- One of four landing legs under a quadcopter's lower deck, which is 2 mm thick.
- The lamp hangs 26.3 mm below the deck's underside and must stay at least 15 mm off the ground.
- A tapped M3 post stands on the deck over the leg. Its thread takes a screw 6 mm deep.
- At the ground end a bought rubber ferrule for 6 mm rod is pushed on. Its sole is 2 mm thick, and the 3 mm high head of an M3 cap screw fits inside it.
- A flat drop of 0.3 m puts about 330 N on each leg.
- Dew and grass; 4,000 a year.

The length follows from the lamp. The deck must be at least 26.3 + 15 = 41.3 mm up, and sole and screw head take 5 mm of that. A 37 mm leg puts the deck at 42 mm and the lamp 15.7 mm off the ground.

The leg is a plain tube with a 3.2 mm hole right through. A single M3 × 45 screw passes the leg and the 2 mm deck and enters the post by 6 mm, so the leg needs no thread of its own. The ferrule hides the screw's head.

I turn it from 6 mm aluminium 6061-T6 bar, which fits the ferrule as it comes. The hole is more than eleven diameters long, so it is drilled half way from each end. The section is 20 mm², and 330 N gives 16 MPa. The ends have 0.3 mm chamfers, and the leg is anodised black.

The model, in FreeCAD:

```python
"""Leg. One screw runs up through it into the leg post, and clamps the lower plate between the two."""

import FreeCAD as App
import Part
from FreeCAD import Vector

LOWER_Z = 42  # underside of the lower plate; the legs' lower ends keep the lamp over 15 off the ground
M3_CLEAR = 3.2
LEG_D = 6
CAP_HEAD = (5.5, 3)  # ISO 4762, M3
EDGE_BREAK = 0.3
FOOT_SOLE = 2
LEG_Z = FOOT_SOLE + CAP_HEAD[1]
LEG_L = LOWER_Z - LEG_Z

leg = Part.makeCylinder(LEG_D / 2, LEG_L)
leg = leg.makeChamfer(EDGE_BREAK, [e for e in leg.Edges if isinstance(e.Curve, Part.Circle)])
leg = leg.cut(Part.makeCylinder(M3_CLEAR / 2, LEG_L + 2, Vector(0, 0, -1)))

result = leg
Part.show(result)
```
